Two open-topped fibre troughs meet end to end above data-centre cabinets. This part joins them, keeps them in line and shields the cords from their cut edges.

Heights are from the troughs' underside; lengths are from each trough's end.
- Trough: 50 mm wide inside, 54 mm outside, 52 mm high; outer lower corners R5.
- Each side wall has a punched window 4 mm long and 18 mm high. It starts at 14.7 mm and is centred at height 23.2 mm.
- Trough ends stop 10 mm apart or less.
- Cover cut edges up to height 37 mm; stand no more than 5 mm inside the trough's faces.
- Hold 100 N of pull and a sagging moment of 3.75 N·m.
- Push on by hand with 60 N or less; release by finger, without tools.
- Indoors, 5 to 45 °C, UL 94 V-0.
- 50,000 a year, at low cost, with nothing to assemble.

Cut edges need cover inside, while release must be reached from outside. I therefore put each trough wall in a slot between a liner and a shell, joined by a web at mid-length.

Friction that held 100 N would also need about 100 N to push on. Four sprung tabs carry barbs that catch 0.9 mm of the window's edge instead. Ties 8 mm long set the stop and place each barb 17.7 mm from the web, which keeps the tab's bending strain low.

Hooks pass over the rims and a cradle runs underneath. Guide ribs leave 0.15 mm of vertical play and take the moment over 17.5 mm: 3,750 / 17.5 / 2 = 107 N on each rib tip.

The part is one V-0 PC-ABS injection moulding, drawn both ways from mid-length. Cores through ports in the web form the barbs' backs, so the mould needs no slides. Front and rear barbs are staggered in height to let those cores pass.

The part in build123d (millimetres):

```python
"""Coupler. Y runs along the troughs from mid-length, so their ends stop at -4 (front) and 4 (rear). Z runs up from the centre rib's underside, so the troughs' underside lies at 2.9."""

from math import radians, tan
from build123d import *

TROUGH_W, TROUGH_H, TROUGH_WALL = 50, 52, 2  # inside width, height overall and wall
TROUGH_X, TROUGH_Z, TROUGH_R = TROUGH_W / 2 + TROUGH_WALL, 2.9, 5  # its side, underside and outer corner
PLAY, GUIDE_PLAY = 0.2, 0.15  # on each face of the trough's walls, and up and down between the guides
WALL = 2
RIB_H, RIB_W = 1.7, 2.8
DRAFT, LINER_DRAFT = 0.5, 1  # shell and liner; their fine texture is left off
CORNER_R, ROOT_R, END_R = 0.8, 0.3, 0.5  # lengthwise edges, rib roots, end faces
SHELL_L, SHELL_WALL = 37.5, 2.1
SHELL_IN = TROUGH_X + PLAY
SHELL_OUT = SHELL_IN + SHELL_WALL
RIB_OUT = SHELL_OUT + RIB_H
CRADLE_X, CRADLE_Z, CRADLE_TOP, CRADLE_R = 29.8, 0.8, 13.8, 6
LIP_Z = 9.5  # the lips centre the trough
MOUTH_Z, MOUTH_ANGLE = 1.7, 25  # lead-in of the cradle's floor
TAB_L, TAB_H, TAB_Z = 49.5, 20.5, 26.1
TAB_BOTTOM, TAB_TOP = TAB_Z - TAB_H / 2, TAB_Z + TAB_H / 2
SLIT = 1.6  # over each tab, wide enough for a blade of steel
NECK_L = 11  # wall left between the front and rear slits, which spreads the load at the tabs' roots
GROOVE_END = 3.2  # between the round ends of the grooves outside them
ARM_Z = TAB_TOP + SLIT
ARM_RIB_Z, ARM_TOP = 39.1, 58
KNEE_L, KNEE_Z = 34.5, 48.5  # above the knee the arm narrows faster
HOOK_L, HOOK_X, HOOK_R = 27.5, 22, 4
LINER_L, LINER_TOP, LINER_WALL = 49, 44.2, 2.7
LINER_R, RIM_R = 4, 1.3
LINER_X, LINER_Z = TROUGH_W / 2 - PLAY, 5.2
SLOT_X = (LINER_X + SHELL_IN) / 2
BEAD_R, BEAD_H, BEAD_TOP = 1.3, 0.7, 40.5
SPINE_T, SPINE_TOP, SPINE_R, SPINE_TIP_R = 2.6, 44.5, 7.5, 3
WEB_TOP = BEAD_TOP
TIE_L, ARM_TIE_T, ARM_TIE_Z = 8, 2.8, 39.6
GUIDE_X, GUIDE_W, GUIDE_RAMP = 21, 1.8, 2.5
GUIDE_Z = TROUGH_Z + TROUGH_WALL + GUIDE_PLAY
CATCH, UNDERCUT = 0.9, 5  # into the trough's window, and the degrees by which the barb's back hooks
BARB_Y, BARB_LAND, BARB_RAMP, PAD_RAMP = 19, 0.5, 2.3, 1.5
CORE_H, SHUT_OFF = 8, 3  # the core that forms a barb's back, and the degrees on its flanks
PORT_W, PORT_H, PORT_R = 2.6, 9, 0.8  # its port in the web
STAGGER = 5.3  # the front barbs lie below the tabs' middle and the rear ones above it, so that their cores pass
GRIP, GRIP_L, GRIP_ANGLE = 2.5, 7, 12  # bevel behind the tab's corner next to its barb, where a fingertip lifts it
LATCHES = [Pos(0, 0, TAB_Z) * Rot(turn, 0, 0) * Pos(0, 0, -STAGGER) for turn in (0, 180)]  # front and rear, on the right


def corners(sketch, *points):
    """The vertices of a sketch that lie at these points."""
    return [sketch.vertices().sort_by_distance(point)[0] for point in points]


def trough_shape(half_width, bottom, top, radius):
    """A rectangle with round lower corners."""
    with BuildSketch() as shape:
        with Locations((0, bottom)):
            Rectangle(2 * half_width, top - bottom, align=(Align.CENTER, Align.MIN))
        fillet(shape.vertices().group_by(Axis.Y)[0], radius)
    return shape.sketch


def front_half(section, length, angle=DRAFT):
    """A section drawn forward from mid-length, with draft and a rounded end."""
    with BuildPart() as half:
        extrude(Plane.XZ * section.sketch, length / 2)
        draft(half.faces().sort_by(Axis.Y)[1:-1], Plane.XZ, angle)
        fillet(half.faces().sort_by(Axis.Y)[0].edges(), END_R)
    return half.part


def guides(x, z, length, depth):
    """A rib on each side of a wall of that length: its flat face lies at z, its root depth above that, and it ends in a ramp."""
    end = length / 2 - END_R
    with BuildPart() as ribs:
        with BuildSketch(Plane.YZ.offset(x)):
            Polygon((0, z), (0, z + depth), (-end, z + depth), (GUIDE_RAMP - end, z), align=None)
        extrude(amount=GUIDE_W / 2, both=True)
        draft(ribs.faces().filter_by(Axis.X), Plane.XZ, DRAFT)
        mirror(about=Plane.YZ)
    return ribs.part


def liner():
    with BuildSketch() as section:
        add(trough_shape(LINER_X, LINER_Z, LINER_TOP, LINER_R))
        add(trough_shape(LINER_X - LINER_WALL, LINER_Z + LINER_WALL, LINER_TOP, LINER_R - LINER_WALL), mode=Mode.SUBTRACT)
        fillet(section.vertices().group_by(Axis.Y)[-1], RIM_R)
    return front_half(section, LINER_L, LINER_DRAFT)


def bead():
    sunk = BEAD_R - BEAD_H
    x, z = LINER_X - LINER_WALL + sunk, LINER_Z + LINER_WALL - sunk
    with BuildPart() as ridge:
        with BuildLine(Plane.XZ):
            path = FilletPolyline((-x, BEAD_TOP), (-x, z), (x, z), (x, BEAD_TOP), radius=LINER_R - LINER_WALL + sunk)
        with BuildSketch(Plane(path @ 0, z_dir=path % 0)):
            Circle(BEAD_R)
        sweep()
        fillet(ridge.edges().group_by(Axis.Z)[-1], CORNER_R)
    return ridge.part


def cradle():
    rib_z = CRADLE_TOP - RIB_W
    edges = [(RIB_OUT, rib_z), (RIB_OUT, CRADLE_TOP), (SHELL_IN, CRADLE_TOP), (SHELL_IN, LIP_Z)]
    with BuildSketch() as section:
        add(trough_shape(CRADLE_X, CRADLE_Z, rib_z, CRADLE_R))  # it runs right across underneath
        add(trough_shape(CRADLE_X - WALL, CRADLE_Z + WALL, rib_z, CRADLE_R - WALL), mode=Mode.SUBTRACT)
        Polygon(*edges, (CRADLE_X, LIP_Z - WALL / 2), (CRADLE_X, rib_z), align=None)
        fillet(corners(section, *edges), CORNER_R)
        fillet(corners(section, (CRADLE_X, rib_z)), ROOT_R)
        split(bisect_by=Plane.YZ)
        mirror(about=Plane.YZ)
    with BuildPart() as half:
        add(front_half(section, SHELL_L))
        add(guides(GUIDE_X, TROUGH_Z, SHELL_L, -WALL / 4))
        with BuildSketch(Plane.XZ.offset(SHELL_L / 2)):
            add(trough_shape(SHELL_IN, MOUTH_Z, CRADLE_TOP, TROUGH_R))
        extrude(amount=-GUIDE_RAMP, taper=MOUTH_ANGLE, mode=Mode.SUBTRACT)
    return half.part


def tab():
    with BuildSketch() as section:
        with Locations((SHELL_IN, TAB_Z)):
            Rectangle(SHELL_WALL + RIB_H, TAB_H, align=(Align.MIN, Align.CENTER))
        with Locations((SHELL_OUT, TAB_Z)):
            Rectangle(RIB_H, TAB_H - 2 * RIB_W, align=(Align.MIN, Align.CENTER), mode=Mode.SUBTRACT)
        inner, roots, outer = section.vertices().group_by(Axis.X)
        fillet(inner + outer, CORNER_R)
        fillet(roots, ROOT_R)
    return front_half(section, TAB_L)


def neck(bottom, top, length, outside):
    """What closes a slit or groove at a tab's root, with a round end."""
    gap, middle = top - bottom, (top + bottom) / 2
    with BuildPart() as half:
        with BuildSketch(Plane.XZ):
            with Locations((SHELL_IN, middle)):
                Rectangle(outside - SHELL_IN, gap + RIB_W, align=(Align.MIN, Align.CENTER))
        extrude(amount=(length + gap) / 2)
        draft(half.faces().sort_by(Axis.Y)[1:-1], Plane.XZ, DRAFT)
        with Locations((SHELL_IN, -(length + gap + ROOT_R) / 2, middle)):
            Cylinder((gap + ROOT_R) / 2, RIB_OUT, rotation=(0, 90, 0), mode=Mode.SUBTRACT)
        fillet(half.edges().filter_by(GeomType.ELLIPSE), CORNER_R)
    return half.part


def arm():
    under, rib_top = ARM_TOP - SHELL_WALL, ARM_RIB_Z + RIB_W
    foot = [(SHELL_IN, ARM_Z), (SHELL_OUT, ARM_Z)]
    rib = [(SHELL_OUT, ARM_RIB_Z), (RIB_OUT, ARM_RIB_Z), (RIB_OUT, rib_top), (SHELL_OUT, rib_top)]
    hook = [(SHELL_OUT, ARM_TOP), (HOOK_X, ARM_TOP), (HOOK_X, under), (SHELL_IN, under)]
    taper = [(-KNEE_L / 2, KNEE_Z), (-SHELL_L / 2, rib_top + WALL / 2)]
    with BuildPart() as half:
        with BuildSketch(Plane.XZ) as section:
            Polygon(*foot, *rib, *hook, align=None)
            fillet(corners(section, *foot, *rib[1:3], *hook[1:3]), CORNER_R)
            fillet(corners(section, rib[0], rib[3]), ROOT_R)
            fillet(corners(section, hook[0]), HOOK_R)
            fillet(corners(section, hook[3]), HOOK_R - SHELL_WALL)
        extrude(amount=SHELL_L / 2)
        draft(half.faces().sort_by(Axis.Y)[1:-1], Plane.XZ, DRAFT)
        with BuildSketch(Plane.YZ) as side:
            Polygon((0, ARM_Z), (0, ARM_TOP), (-HOOK_L / 2, ARM_TOP), *taper, (-SHELL_L / 2, ARM_Z), align=None)
            fillet(corners(side, *taper), HOOK_R)
        extrude(amount=RIB_OUT, mode=Mode.INTERSECT)
        flanks = half.faces().filter_by(lambda face: face.normal_at().Y > -0.1)
        fillet(flanks.edges().filter_by(lambda edge: edge.bounding_box().max.Y < -WALL), END_R)
    return half.part


def spine():
    """Centre rib and web: one plate, whose inner edges are buried in the liner and the arms. The barbs' cores pass through its ports."""
    with BuildSketch() as section:
        add(trough_shape(RIB_OUT, 0, SPINE_TOP, SPINE_R))
        fillet(section.vertices().group_by(Axis.Y)[-1], SPINE_TIP_R)
        add(trough_shape(LINER_X - WALL, LINER_Z + WALL, SPINE_TOP, WALL / 2), mode=Mode.SUBTRACT)
        with Locations((0, WEB_TOP)):
            Rectangle(2 * SHELL_IN, SPINE_TOP, align=(Align.CENTER, Align.MIN), mode=Mode.SUBTRACT)
        with Locations((0, TAB_Z)), GridLocations(2 * SLOT_X, 2 * STAGGER, 2, 2):
            RectangleRounded(PORT_W, PORT_H, PORT_R, mode=Mode.SUBTRACT)
    return front_half(section, SPINE_T)


def tie(x, z, width, height):
    with BuildSketch() as section:
        with Locations((x, z)):
            Rectangle(width, height)
    return front_half(section, TIE_L)


def passage(reach):
    """The wedge in which a core reaches along the slot."""
    flank = [(y, CORE_H / 2 + y * tan(radians(SHUT_OFF))) for y in (0, -reach)]
    with BuildPart() as wedge:
        with BuildSketch(Plane.YZ.offset(SLOT_X)):
            Polygon(*flank, *[(y, -z) for y, z in reversed(flank)], align=None)
        extrude(amount=(SHELL_IN - LINER_X + WALL) / 2, both=True)
    return wedge.part


def latch():
    """Barb and pad. The slot widens from them to the web, as draft for the core that forms the barb's back."""
    rise, tip, nose = BARB_Y * tan(radians(DRAFT)), TROUGH_X - CATCH, BARB_Y + BARB_LAND
    heel = BARB_Y + (SHELL_IN - rise - tip) * tan(radians(UNDERCUT))
    with BuildPart() as catch:
        with BuildSketch():
            Polygon((SHELL_OUT, 0), (SHELL_IN, 0), (SHELL_IN - rise, -heel), (tip, -BARB_Y), (tip, -nose), (SHELL_IN + WALL / 8, -nose - BARB_RAMP), align=None)
            Polygon((LINER_X - WALL, 0), (LINER_X - WALL / 4, -nose - PAD_RAMP), (LINER_X + rise, -nose), (LINER_X, 0), align=None)
        extrude(amount=CORE_H, both=True)
        add(passage(TAB_L / 2), mode=Mode.INTERSECT)
    return catch.part


def grip():
    """The room for a fingertip behind a tab's corner."""
    with BuildPart() as bevel:
        with BuildSketch(Plane.XZ.offset(TAB_L / 2)):
            with Locations((SHELL_IN, STAGGER - TAB_H / 2)):
                RegularPolygon(GRIP, 4)
        extrude(amount=-GRIP_L, taper=GRIP_ANGLE)
    return bevel.part


with BuildPart() as sides:
    add([tab(), arm()])
    add([neck(*slit, NECK_L, SHELL_OUT) for slit in ((CRADLE_TOP, TAB_BOTTOM), (TAB_TOP, ARM_Z))])
    add([neck(*groove, GROOVE_END, RIB_OUT) for groove in ((CRADLE_TOP, TAB_BOTTOM), (TAB_TOP, ARM_RIB_Z))])
    add(tie(SLOT_X, ARM_TIE_Z, 2 * WALL, ARM_TIE_T))
    add(tie(GUIDE_X, TROUGH_Z + TROUGH_WALL / 2, WALL, 2 * WALL))
    mirror(about=Plane.XZ)
    with Locations(LATCHES):
        add(grip(), mode=Mode.SUBTRACT)
        add(latch())
    mirror(about=Plane.YZ)
with BuildPart() as coupler:
    add([liner(), cradle(), spine()])
    add(guides(GUIDE_X, GUIDE_Z, LINER_L, WALL / 2))
    add(guides(TROUGH_X - GUIDE_W / 4, TROUGH_Z + TROUGH_H + GUIDE_PLAY, HOOK_L, WALL / 2))
    mirror(about=Plane.XZ)
    add([sides.part, bead()])
    tab_roots = [(side * SHELL_OUT, end * SPINE_T / 2, TAB_Z) for side in (-1, 1) for end in (-1, 1)]
    fillet([coupler.edges().sort_by_distance(root)[0] for root in tab_roots], ROOT_R)

result = coupler.part
```
